This panel fills the opening in each flank of a ward robot, carries a waving flipper with its servo, and lets out cleaned air. 4,000 a year. Datum: the robot's upright axis at the floor; u along the flank, z up, d outward (mm).
- Skin: radius 241 at z 368, flank arc 2,070, dished 3 round the opening; shell wall 3.2.
- Opening: u ±65.4 from z 298.6 to 660.4, then u ±41.4 up to 680.4.
- Frame tabs: M4 at u ±10, z 653, d 200, and at u 0, z 285, d 215.
- Flipper bracket: 2.9 screws at u 0, z 514 and 538, on d 209. Its pin lies along u at z 592, d 195.5.
- Flipper: 68 wide, top 35 above the pin, swings out 85°; servo peak 1.1 N m.
- Trim plate: 2.2 screws at u ±25.5, z 665, seats at d 211.
- Sonar: one 17 mm body in each flank, toward the robot's front, at z 397: u -78 on the left, u +78 on the right. The same panel serves both flanks.
- Air: half the flow of a fan with a 114 mm opening.

At the servo's peak the two bracket screws, 24 mm apart, see 1.1 / 0.024 = 46 N. That is little for ABS, but a knock on the flipper adds to it. The bracket's bosses therefore stand on 24 mm wide ribs as well as on the 2.5 mm wall.

The panel is injection-moulded and drawn straight outward. A flange runs behind the shells' edges, so the joint shows no gap into the body, and the gate mark hides there. A notch in the flange clears the sonar, and a second one opposite lets the same panel fit either flank.

The flipper hangs in a niche 4 mm deep. Its top swings inward as it lifts, so a window 71 mm wide leaves 1.5 mm on each side of the blade.

Eighteen slots of 96 x 4.4 mm open about 75 cm². Half the fan's opening is 51 cm², which leaves a reserve for the upper slots that the hanging flipper partly covers. The frame screws sit in wells with their heads below the surface.

CAD program (build123d, mm):

```python
"""Side pocket."""

import math
from functools import cache
from build123d import *

def rect(half, low, high, r, u=0):
    return [(u - half, low, r), (u + half, low, r), (u + half, high, r), (u - half, high, r)]


def symmetric(*right):
    return [*right, *[(-u, z, r) for u, z, r in reversed(right)]]


def pairs(*right):
    return [(side * u, z) for u, z in right for side in (-1, 1)]


BELLY_R, BELLY_Z, FLANK_R = 241, 368, 2070
WALL = 3.2
COVER = 2.5
DRAFT = 1
INSIDE, OUTSIDE = 60, 300  # depths between which a cut through a cover runs
SMALL, MEDIUM, LARGE = 2.2, 2.9, 3.5
PILOT = {SMALL: 1.7, MEDIUM: 2.3, LARGE: 2.8}
CLEAR = {SMALL: 2.5, MEDIUM: 3.2, 3: 3.4, LARGE: 3.9, 4: 4.5, 5: 5.5}
BOSS_WALL, CUP_R, CUP_WALL = 1.8, 4.6, 2
WAIST_Z = 397
POCKET_SONAR_U = 78
DISH_SINK = 3
POCKET = symmetric((65, 299, 32), (65, 660, 20), (41, 660, 3), (41, 680, 10))
POCKET_FLANGE = rect(71, 274, 686, 26)
NICHE, NICHE_FLOOR, NICHE_SINK, FLIPPER_WINDOW = rect(39.5, 484, 643.6, 9), rect(38.5, 486, 643.1, 8), 4, rect(35.5, 570, 642, 6)
LOUVRE_Z, LOUVRE_PITCH, LOUVRE_WIDE, LOUVRE_LONG, LOUVRES = 395, 8.8, 4.4, 96, 18
SHOULDER_SCREWS = pairs((25.5, 665))
SHOULDER_SEAT = 211
POCKET_SCREWS = [(-10, 653, 200), (10, 653, 200), (0, 285, 215)]  # u, z, depth of the frame's tab
BRACKET_D = 209
BRACKET_SCREW_Z = (514, 538)


def tan(degrees):
    return math.tan(math.radians(degrees))


def radius(z, off=0):
    """The body's radius at height z, off outside its skin."""
    return BELLY_R - FLANK_R + math.sqrt((FLANK_R + off) ** 2 - (z - BELLY_Z) ** 2)


def depth(u, z, off=0):
    return math.sqrt(radius(z, off) ** 2 - u * u)


def facing(d):
    """The sketch plane at depth d, with u and z as its axes."""
    return Plane.XZ.offset(d)


def outward(u, z, d):
    return Pos(u, -d, z) * Rot(90, 0, 0)


def runs(corners, grow=0):
    """An outline as rows of points, an arc and a straight in turn."""
    arcs = []
    for before, (u, z, r), after in zip([corners[-1], *corners], corners, [*corners[1:], corners[0]]):
        point = Vector(u, z)
        come, go = (point - Vector(before[:2])).normalized(), (Vector(after[:2]) - point).normalized()
        turn = math.degrees(math.atan2(come.cross(go).Z, come.dot(go)))
        side, left = math.copysign(1, turn), Vector(-come.Y, come.X)
        r = max(r + side * grow, 0.5)
        point += (come * tan(turn / 2) - left) * grow
        centre = point - come * r * tan(abs(turn) / 2) + left * r * side
        arcs.append([centre - (left * r * side).rotate(Axis.Z, turn * k / 8) for k in range(9)])
    return [row for a, b in zip(arcs, [*arcs[1:], arcs[0]]) for row in (a, [a[-1] + (b[0] - a[-1]) * (k / 8) for k in range(9)])]


def outline(corners, grow=0):
    """The face inside an outline, grown all round."""
    rows = runs(corners, grow)
    arcs = [Edge.make_three_point_arc(row[0], row[4], row[8]) for row in rows[::2]]
    return Face(Wire([e for arc, row in zip(arcs, rows[1::2]) for e in (arc, Edge.make_line(row[0], row[8]))]))


def prism(corners, grow=0, start=INSIDE, end=OUTSIDE):
    return Solid.extrude(facing(start) * outline(corners, grow), (0, start - end, 0))


def cone(place, r, length, draft=DRAFT):
    """Radius r at place, widening along its z."""
    return Solid.make_cone(r, r + length * tan(draft), length, Plane(place)) if draft else Solid.make_cylinder(r, length, Plane(place))


def boss(place, screw, length=70):
    return cone(place, PILOT[screw] / 2 + BOSS_WALL, length, 0.6)


def pilot(place, screw, length):
    """A boss's hole: straight where the screw grips, and tapered beyond."""
    grip = min(length, 3.4 * screw)
    hole = cone(place * Pos(0, 0, -1), PILOT[screw] / 2, grip + 1, 0)
    return hole + cone(place * Pos(0, 0, grip), PILOT[screw] / 2, length - grip, -0.6) if length > grip + 0.5 else hole


def cup(place, inset=0, r=CUP_R, length=90):
    """A screw well whose floor lies at place; inset 1 gives its outside, 0 its inside."""
    return cone(place * Pos(0, 0, -CUP_WALL * inset), r + CUP_WALL * inset, length)


@cache
def egg(off=0):
    """The solid body, off larger all round."""
    low, high = -60, 820
    with BuildPart() as body:
        with BuildSketch(Plane.YZ):
            with BuildLine():
                flank = ThreePointArc([(radius(z, off), z) for z in (low, BELLY_Z, high)])
                Polyline(flank @ 1, (0, high), (0, low), flank @ 0)
            make_face()
        revolve(axis=Axis.Z)
    return body.part.solid()


def draped(levels):
    """The solid whose flanks pass through outlines, each laid on the body at its own offset."""
    def wire(rows, place):
        return Wire([Edge.make_spline([place(p) for p in row], parameters=[k / (len(row) - 1) for k in range(len(row))]) for row in rows])

    first, last = (INSIDE, OUTSIDE) if levels[-1][1] > levels[0][1] else (OUTSIDE, INSIDE)
    wires = [wire(rows, lambda p: Vector(p.X, -depth(p.X, p.Y, off), p.Y)) for rows, off in levels]
    ends = [wire(levels[k][0], lambda p: Vector(p.X, -d, p.Y)) for k, d in ((0, first), (-1, last))]
    return Solid.make_loft([ends[0], *wires, ends[1]], ruled=True)


def relief(foot, top, base, rise, grow=0):
    """A raised panel to add to the skin at offset base, or with a negative rise a dish to take from it."""
    a, b = runs(foot, grow), runs(top, grow)
    flanks = draped([([[p + (q - p) * f for p, q in zip(*rows)] for rows in zip(a, b)], base + rise * f) for f in (-0.15, 1.15)])
    return flanks & egg(base + rise) if rise > 0 else flanks - egg(base + rise)


def pilot_to_wall(u, z, d, screw, inner):
    """A boss's hole from depth d, cored down to the wall whose inside lies at offset inner."""
    return pilot(outward(u, z, d), screw, min(depth(abs(u) + 1, z, inner) - d, 11 * PILOT[screw]))


def blade_rib(u, half, z, way, d, t, length=45):
    """A rib along the depth, from d outward, t thick at d on the side of z that way points to."""
    lean = length * tan(0.6)
    corners = [(-d, z), (-d, z + way * t), (-d - length, z + way * (t + lean)), (-d - length, z - way * lean)]
    return Solid.extrude(Face(Wire.make_polygon([(u - half, y, h) for y, h in corners])), (2 * half, 0, 0))


POCKET_SEATS = [outward(u, z, d + CUP_WALL) for u, z, d in POCKET_SCREWS]
SHOULDER_SEATS = [outward(u, z, SHOULDER_SEAT) for u, z in SHOULDER_SCREWS]


def pocket_form(off):
    face = -DISH_SINK + off
    with BuildPart() as form:
        add(egg(face - WALL - 0.3))
        add(prism(POCKET, off) & egg(face))
        add(relief(NICHE, NICHE_FLOOR, face, -NICHE_SINK, -off), mode=Mode.SUBTRACT)
        add([cup(seat, -off / COVER) for seat in POCKET_SEATS + SHOULDER_SEATS], mode=Mode.SUBTRACT)
    return form.part


bosses = [boss(outward(0, z, BRACKET_D), MEDIUM) for z in BRACKET_SCREW_Z] + [boss(seat * Pos(0, 0, -6), SMALL, 5) for seat in SHOULDER_SEATS]
bosses += [blade_rib(0, 12, z - 0.7, 1, BRACKET_D, 1.4) for z in BRACKET_SCREW_Z]  # they take a knock on the flipper
with BuildPart() as pocket:
    add(pocket_form(0))
    add(pocket_form(-COVER).cut(*bosses), mode=Mode.SUBTRACT)
    add(prism(POCKET_FLANGE), mode=Mode.INTERSECT)
    with BuildSketch(facing(INSIDE)):
        with Locations(*pairs((POCKET_SONAR_U, WAIST_Z))):
            Circle(12)
        add(outline(FLIPPER_WINDOW))
        with Locations((0, LOUVRE_Z)), GridLocations(0, LOUVRE_PITCH, 1, LOUVRES):
            SlotOverall(LOUVRE_LONG, LOUVRE_WIDE)
        with Locations(*[s[:2] for s in POCKET_SCREWS]):
            Circle(CLEAR[4] / 2)
        with Locations(*SHOULDER_SCREWS):
            Circle(PILOT[SMALL] / 2)
    extrude(amount=OUTSIDE, mode=Mode.SUBTRACT)
    add([pilot_to_wall(0, z, BRACKET_D, MEDIUM, -DISH_SINK - NICHE_SINK - COVER) for z in BRACKET_SCREW_Z], mode=Mode.SUBTRACT)

result = pocket.part
```
